A floor cleaning robot carries its water tanks on an upper deck. Near the middle of each side the deck needs a prop from the base plate.

Requirements, measured from the top face of the base plate on the prop's axis:

- The deck's underside is 229.3 mm up. The deck is 3.04 mm thick, the base plate 2.66 mm.
- Each plate can have one round hole on the axis, reached from its far side.
- The base plate's upturned edge stands 15 mm outboard of the axis.
- On the robot's right side the head of a pivot screw, 13 mm up, ends 9.7 mm inboard of the axis.
- Load: the deck carries about 25 kg. With a shock factor of three over door sills, and half of it on one prop, that is 370 N downward.
- The prop must also hold the deck down, and come out for service.
- Occasional splashes.
- Quantity: 600 a year.

The load is small: even a thin rod would carry 370 N. What matters is an exact length, square ends and a thread at each end, which makes this a lathe part.

I turn it from 15.875 mm 6061-T6 bar, 229.34 mm long. Round the thread the section is 178 mm², so the stress is 370/178 = 2 MPa, and buckling lies near 40 kN. The diameter comes from the ends instead: it leaves 5.4 mm of wall round an M5 thread and a broad ring for the plates to sit on, and it clears the upturned edge by 7 mm and the pivot screw's head by 1.8 mm, so a thicker bar has little room.

Both ends are tapped M5, 14 mm deep, in holes that run on for the tap's lead. A 12 mm screw through either plate gets about 9 mm of thread. The two ends are alike, so the post cannot be fitted upside down. A 0.5 mm chamfer keeps burrs off the seats, and anodising guards against splashes.

The part in OpenSCAD (millimetres):

```openscad
// Deck post.

$fn = 96;
eps = 0.01;

HEAVY = 2.66;
SLOT_Z = [251, 300];
BASE_Z = 68;
BASE_TOP = BASE_Z + HEAVY;
DECK_Z = SLOT_Z[1];
POST_D = 15.875;
TAP_DEPTH = 14;

d = POST_D;
length = DECK_Z - BASE_TOP;
chamfer = 0.5;

// A cylinder with both ends chamfered.
module post(d, length, c) {
    rotate_extrude()
        polygon([
            [0, 0], [d / 2 - c, 0], [d / 2, c],
            [d / 2, length - c], [d / 2 - c, length], [0, length]
        ]);
}

// A blind hole up from z = 0 that ends in the drill's point; a tapped one is drawn at its major diameter as far as the thread goes.
module drilled(d, depth, tap = 0) {
    core = d / 2;
    tip = depth + 0.3 * d;
    mouth = tap > 0
        ? [[tap / 2, -eps], [tap / 2, depth - 0.75 * tap], [core, depth - 0.75 * tap]]
        : [[core, -eps]];
    rotate_extrude()
        polygon(concat([[0, -eps]], mouth, [[core, depth], [0, tip]]));
}

difference() {
    post(d, length, chamfer);
    drilled(4.2, TAP_DEPTH + 3.75, 5);
    translate([0, 0, length])
        mirror([0, 0, 1])
            drilled(4.2, TAP_DEPTH + 3.75, 5);
}
```
